A disposable laboratory plate keeps 96 liquid samples apart in round-bottomed wells, read from above and below. This part is the whole plate; 1,000,000 are needed a year.

Datum: centre of the footprint, on the resting plane.
- Nest: footprint 127.76 x 85.48 mm, flange 2.41 mm high.
- Lids and grippers: body 122.5 to 124.5 x 80.5 to 82.3 mm, top face at 14.35 mm.
- Pipettes: wells at 9 mm pitch, from -49.5 to 49.5 mm lengthwise and -31.5 to 31.5 mm across; at least 275 µl each.
- Plate below in a stack: top up to 124.5 x 82.3 mm, engaged by at least 1 mm, clear of the wells.
- Foil seals each well; a hand presses it on with 80 N.
- Grippers squeeze the long sides with 20 N.
- View 3.5 mm across under each well.
- Water and buffers, 4 to 37 °C, gamma-sterilised.
- At most 40 g.

Reading through the wells calls for a clear material, and 40 g rules out a solid block. Medical polystyrene, injection moulded as one thin skin, gives about 35 g and pays for its tool at a million a year.

The wells are 7 mm at the mouth and 10 mm deep, tapering 2.5° into a hemisphere, and hold about 310 µl. Their 0.7 mm walls leave about 0.8 mm for the tips of the mould steel between neighbours under the deck.

A bare 1.5 mm deck would see about 39 MPa if the 80 N lay along its middle. Webs 8.55 mm deep between the cups cut that to 6 MPa. They end 4.3 mm above the resting plane, which keeps a 4.3 mm circle clear under each well.

Four gussets tie the long walls to the deck against the grippers. A 124.8 x 82.6 mm step inside the flange, 1.5 mm deep with a lead-in, takes the plate below. Corner pips 0.3 mm high leave 1.2 mm of engagement.

The part in build123d (millimetres):

```python
"""Plate."""

from math import cos, radians, sin, tan
from build123d import *

LENGTH, WIDTH, HEIGHT = 127.76, 85.48, 14.35
FLANGE_H, FLANGE_R = 2.41, 3.2
SKIRT_L, SKIRT_W, SKIRT_R = 123.5, 81.5, 1
DRAFT, EDGE_R = 1, 0.3
WALL = 1.5  # deck and skirt
INSIDE_R = 0.6  # the skirt's inside corners
BLEND_R = 0.25  # inside edges under the deck, at the ribs and at the flange's step
RECESS_L, RECESS_W, RECESS_H, RECESS_R = 124.8, 82.6, 1.5, 1.5
LEAD, LEAD_ANGLE = 0.6, 30  # lead-in all round its mouth
COLUMNS, ROWS, PITCH = 12, 8, 9
WELL_D, MOUTH_R = 7, 0.6
WELL_DEPTH, WELL_TAPER = 10, 2.5  # ends in a hemisphere
CUP_WALL = 0.7
WEB_T, WEB_Z = 0.9, 4.3  # thin webs tie the cups together and leave the middle of each bottom clear
WEB_DRAFT = 0.5
RIB_Z, RIB_L = 7, 5
RIB_T, RIB_TOE = 0.9, 0.5
FRONT_RIB_X, BACK_RIB_X = 4 * PITCH, 3 * PITCH
PANEL_L, BAND_H = 102, 3
PANEL_DEPTH, BAND_DEPTH = 0.2, 0.4
GATE_W, GATE_H = 1.2, 2.4
GATE_STUB, GATE_DRAFT = 0.1, 3
FIELDS = [((57.5, 0), (3.6, 22), 0.25), ((0, -37.6), (29, 2.2), 0.1)]
FIELD_R = 0.8
MARK_X, MARK_Y = -56.5, 37.6
TICK_L, TICK_W, ARROW_R = 2.4, 0.6, 2
MARK_DEPTH, MARK_DRAFT = 0.2, 10
PIP_D, PIP_H, PIP_INSET, PIP_DRAFT = 1.3, 0.3, 1, 10
SKIRT_H = HEIGHT - FLANGE_H
UNDER_DECK = HEIGHT - WALL
LEAN = SKIRT_H * tan(radians(DRAFT))
DECK_L, DECK_W = SKIRT_L - 2 * LEAN, SKIRT_W - 2 * LEAN
GRID_L, GRID_W = (COLUMNS - 1) * PITCH, (ROWS - 1) * PITCH
GATE_Z = HEIGHT - BAND_H - GATE_H
GATE_Y = PANEL_DEPTH - GATE_STUB - DECK_W / 2 - (HEIGHT - GATE_Z) * tan(radians(DRAFT))


def well_form(skin, top):
    """The inside of a well grown by skin, from the height top down: a taper that blends into a hemisphere."""
    taper = radians(WELL_TAPER)
    ball_r = (WELL_D / 2 * cos(taper) - WELL_DEPTH * sin(taper)) / (1 - sin(taper))
    centre = HEIGHT - WELL_DEPTH + ball_r
    top_r = (ball_r + skin) / cos(taper) + (top - centre) * tan(taper)
    with BuildPart() as form:
        with BuildSketch(Plane.XZ):
            with BuildLine():
                bottom = CenterArc((0, centre), ball_r + skin, -90, 90 - WELL_TAPER)
                Polyline(bottom @ 1, (top_r, top), (0, top), bottom @ 0)
            make_face()
        revolve(axis=Axis.Z)
    return form.part.rotate(Axis.Z, 45)  # its seam lies between the webs


def rib_form():
    """A gusset under the deck, rooted in the back wall."""
    depth = UNDER_DECK - RIB_Z
    with BuildPart() as form:
        with BuildSketch(Plane.XY.offset(UNDER_DECK)), Locations((0, DECK_W / 2 - WALL / 2)):
            Rectangle(RIB_T, RIB_L + WALL / 2, align=(Align.CENTER, Align.MAX))
        extrude(amount=-depth, taper=DRAFT)
        foot = form.faces().sort_by(Axis.Z)[0]
        chamfer(foot.edges().sort_by(Axis.Y)[0], RIB_L - WALL / 2, depth - RIB_TOE, reference=foot)
    return form.part


def level(part, z):
    """The edges that lie flat at the height z."""
    return part.edges().filter_by_position(Axis.Z, z - 0.01, z + 0.01).filter_by(Plane.XY)


cup, well, rib = well_form(CUP_WALL, UNDER_DECK), well_form(0, HEIGHT), rib_form()
deck = Plane.XY.offset(HEIGHT)
with BuildPart() as plate:
    # Flange and skirt
    with BuildSketch():
        RectangleRounded(LENGTH, WIDTH, FLANGE_R)
    extrude(amount=FLANGE_H, taper=DRAFT)
    fillet(level(plate, FLANGE_H), EDGE_R)
    with BuildSketch(Plane.XY.offset(FLANGE_H)):
        RectangleRounded(SKIRT_L, SKIRT_W, SKIRT_R)
    extrude(amount=SKIRT_H, taper=DRAFT)
    fillet(plate.edges(Select.LAST).group_by(Axis.Z)[0], BLEND_R)
    fillet(level(plate, HEIGHT), EDGE_R)

    # Label panel, blended into the flange, with its band and the gate's stub
    for depth, height in (PANEL_DEPTH, SKIRT_H), (BAND_DEPTH, BAND_H):
        with BuildSketch(deck), Locations((0, depth - DECK_W / 2)):
            Rectangle(PANEL_L, WALL, align=(Align.CENTER, Align.MAX))
        extrude(amount=-height, taper=DRAFT, mode=Mode.SUBTRACT)
    fillet(level(plate, FLANGE_H).filter_by(Axis.X).sort_by_distance((0, 0, 0))[0], BLEND_R)
    with BuildSketch(Plane.XZ.offset(-GATE_Y)), Locations((0, GATE_Z)):
        Trapezoid(GATE_W, GATE_H, 90 - GATE_DRAFT, align=(Align.CENTER, Align.MIN))
    extrude(amount=-WALL / 2)

    # Stacking recess with its lead-in, and the hollow under the deck
    with BuildSketch():
        RectangleRounded(RECESS_L, RECESS_W, RECESS_R)
    extrude(amount=RECESS_H, taper=DRAFT, mode=Mode.SUBTRACT)
    fillet(level(plate, RECESS_H), BLEND_R)
    foot = plate.faces().sort_by(Axis.Z)[0]
    chamfer(foot.inner_wires().edges(), LEAD, angle=90 - LEAD_ANGLE, reference=foot)
    with BuildSketch(Plane.XY.offset(RECESS_H)):
        RectangleRounded(SKIRT_L - 2 * WALL, SKIRT_W - 2 * WALL, INSIDE_R)
    extrude(amount=UNDER_DECK - RECESS_H, taper=DRAFT, mode=Mode.SUBTRACT)

    # Ribs
    with GridLocations(2 * BACK_RIB_X, 0, 2, 1):
        add(rib)
    roots = plate.edges(Select.NEW)
    with GridLocations(2 * FRONT_RIB_X, 0, 2, 1):
        add(rib, rotation=(0, 0, 180))
    roots += plate.edges(Select.NEW)
    fillet(roots.filter_by_position(Axis.Z, RIB_Z + 1, UNDER_DECK - 1) + level(plate, UNDER_DECK), BLEND_R)

    # Marking fields, ticks, the arrowhead at A1 and the corner pips
    for centre, size, depth in FIELDS:
        with BuildSketch(deck), Locations(centre):
            RectangleRounded(*size, FIELD_R)
        extrude(amount=-depth, taper=MARK_DRAFT, mode=Mode.SUBTRACT)
    with BuildSketch(deck):
        with Locations((MARK_X, 0)), GridLocations(0, PITCH, 1, ROWS):
            Rectangle(TICK_L, TICK_W)
        with Locations((0, MARK_Y)), GridLocations(PITCH, 0, COLUMNS, 1):
            Rectangle(TICK_W, TICK_L)
        with Locations((MARK_X, MARK_Y)):
            RegularPolygon(ARROW_R, 3, rotation=-45)
    extrude(amount=-MARK_DEPTH, taper=MARK_DRAFT, mode=Mode.SUBTRACT)
    with BuildSketch(deck), GridLocations(DECK_L - 2 * PIP_INSET, DECK_W - 2 * PIP_INSET, 2, 2):
        Circle(PIP_D / 2)
    extrude(amount=PIP_H, taper=PIP_DRAFT)

    # Webs along the columns and rows
    for plane, count, length in (Plane.XZ, COLUMNS, GRID_W), (Plane.YZ, ROWS, GRID_L):
        with BuildSketch(plane), Locations((0, UNDER_DECK)), GridLocations(PITCH, 0, count, 1):
            Trapezoid(WEB_T, UNDER_DECK - WEB_Z, 90 - WEB_DRAFT, rotation=180, align=(Align.CENTER, Align.MIN))
        extrude(amount=length / 2, both=True)

    # Cups, blended into the deck, and the wells in them
    with GridLocations(PITCH, PITCH, COLUMNS, ROWS):
        add(cup)
        fillet(plate.edges(Select.LAST).group_by(Axis.Z)[-1], BLEND_R)
        add(well, mode=Mode.SUBTRACT)
    fillet(plate.edges(Select.LAST).group_by(Axis.Z)[-1], MOUTH_R)

result = plate.part
```
